The junction cabinet of a welding robot hangs on its column, and four conduits enter from below. This part closes the bottom.

- The cabinet's shell is folded from 1.5 mm steel sheet, 600 mm wide and 200 mm deep outside, with corners of 3.5 mm outside radius.
- The door's foam seal bears on this part's front edge.
- Four M40 conduit glands are needed, each with a lock nut 46 mm across flats that a spanner must reach.
- An M6 earth stud stands 258 mm right of centre, 50 mm from the back, and takes a cable lug.
- The hall has welding dust and spatter. The conduits are carried elsewhere, so the load is small.
- 40 cabinets a year.

With hardly any load, this can be a plain laser-cut sheet. I use 1.5 mm DC01, like the shell, so that both heat evenly when the seam round the edge is welded. It is powder coated with the finished cabinet. The earth stud is welded to the inside face before that, so it needs no hole. Its thread and the 16 mm seat of its washer are masked, or the coat would insulate the earth lug.

The outline is the shell's own, 600 × 200 mm with 3.5 mm corners. It stays flat, without flanges, and its front edge gives the door seal a straight line. The welded edges are left square. Between the shell's 25 mm lips the front edge is not welded, and over those 550 mm hands and the door seal meet it. Left square there too, it could cut both, so its two corners are broken by 0.3 mm over that length before the cabinet is coated. That leaves the seal 0.9 mm of flat edge to bear on.

The four holes are 40.5 mm, a close fit on the glands' threads. They sit on the centre line, 100 mm from front and back, at −130, −30, 100 and 200 mm. The closest are 100 mm apart. A 46 mm nut measures 53 mm over its corners, so 47 mm stay free for the spanner. The last hole's centre is 58 mm short of the earth stud, measured across, and the stud stands 50 mm nearer the back.

The model, in CadQuery:

```python
"""Cabinet floor, drawn upside down: x runs to the right as seen from the door, y from the back edge to the front, z down from the inside face."""

import cadquery as cq

CAB_W = 600
CAB_D = 200
CAB_T = 1.52
CAB_R = 2
CAB_LIP = 25  # the shell's lips, to which the front edge is welded
SHEET_BREAK = 0.3  # on the cut edge that hands and the door's seal meet
GLAND_AT, GLAND_D = [(-130, 100), (-30, 100), (100, 100), (200, 100)], 40


def make_cabinet_roof():
    return (
        cq.Workplane("XY")
        .box(CAB_W, CAB_D, CAB_T, centered=(True, False, False))
        .edges("|Z")
        .fillet(CAB_R + CAB_T)
    )


floor = (
    make_cabinet_roof()
    .faces(">Z")
    .workplane(origin=(0, 0, 0))
    .pushPoints(GLAND_AT)
    .hole(GLAND_D + 0.5)
)

# Both corners of the front edge are broken between the lips only; the welded edges stay square
edge_breaks = (
    cq.Workplane("YZ")
    .polyline([(CAB_D - SHEET_BREAK, 0), (CAB_D, 0), (CAB_D, SHEET_BREAK)])
    .close()
    .polyline([(CAB_D - SHEET_BREAK, CAB_T), (CAB_D, CAB_T), (CAB_D, CAB_T - SHEET_BREAK)])
    .close()
    .extrude(CAB_W / 2 - CAB_LIP, both=True)
)
floor = floor.cut(edge_breaks)

result = floor
```
